- Carries one side of a knee servo in a folding robot leg and ties it into a ladder-shaped link. 40 a year.
- Datum: the hip axis, with x along the link. The servo's output axis is at x = 220 mm.
- Servo: case 20 mm wide, with M2 threads at x = 195 and 206, 7 mm either side of the centreline. Its side face lies against this part.
- A 20 mm disc turns on the output axis, starting 0.5 mm off the case face.
- Another link's strip swings past 4.5 mm off the case face. The M2 screw heads, 1.6 mm high, must also fit below it.
- M3 cross-ties at x = 18, 59, 140 and 180.
- A 26.4 mm roller turns on the hip axis.
- Servo stall torque is 3.9 N m, shared by two of these parts. Sideways knocks happen when the robot falls.

The part must hold the servo firmly yet stay thin, because another strip sweeps over its screw heads. In 2 mm sheet, 4.5 − 2 − 1.6 leaves 0.9 mm.

It is flat, so it is laser-cut, from 7075-T6 for its high yield when knocked flatwise. The bar is 12 mm wide. At the rung hole at x = 140, the last before it widens, half the stall torque gives at most 1,950 / 47 mm³ = 41 MPa.

Near the servo it widens to the case's 20 mm, to take the four 2.2 mm screw holes. Radii of 8 mm ease that change of width. The disc turns in the strip's own plane, so the end is cut back in an 11 mm radius about the output axis, 1 mm clear of it.

At the other end the strip starts at x = 14, which is 0.8 mm clear of the roller.

CAD program (build123d, mm):

```python
"""Far inner strip."""

from build123d import *

LINK = 220                      # hip axis to knee axis
STRIP_WIDTH, STRIP_THICK = 12, 2
STRIP_CORNER, STRIP_BLEND = 3, 8
FULL_RUNGS = (18, 180)
SHORT_RUNGS = (59, 140)
RUNGS = sorted(FULL_RUNGS + SHORT_RUNGS)
INNER_START = 14                # the inner strips stop just short of the roller
PAD_START, PAD_END = 187, 213   # the far inner strip widens to carry the servo
M2_HOLE = 2.2
M3_HOLE = 3.2
SERVO_WIDTH = 20
SERVO_SCREWS = [(x, y) for x in (-14, -25) for y in (-7, 7)]
HORN_D = 20
HORN_GAP = 1


def corners_between(sketch, x0, x1):
    return sketch.vertices().filter_by_position(Axis.X, x0, x1)


flare = PAD_START - (SERVO_WIDTH - STRIP_WIDTH)
side = [(INNER_START, STRIP_WIDTH / 2), (flare, STRIP_WIDTH / 2), (PAD_START, SERVO_WIDTH / 2), (PAD_END, SERVO_WIDTH / 2)]
with BuildPart() as strip:
    with BuildSketch() as outline:
        Polygon(*[(x, -y) for x, y in side], *side[::-1], align=None)
        fillet(corners_between(outline, flare - 1, PAD_START + 1), STRIP_BLEND)
        fillet(corners_between(outline, 0, RUNGS[0]), STRIP_CORNER)
        with Locations((LINK, 0)):
            Circle(HORN_D / 2 + HORN_GAP, mode=Mode.SUBTRACT)
    extrude(amount=STRIP_THICK)
    with Locations(*[(x, 0) for x in RUNGS]):
        Hole(M3_HOLE / 2)
    with Locations(*[(LINK + x, y) for x, y in SERVO_SCREWS]):
        Hole(M2_HOLE / 2)

result = strip.part
```
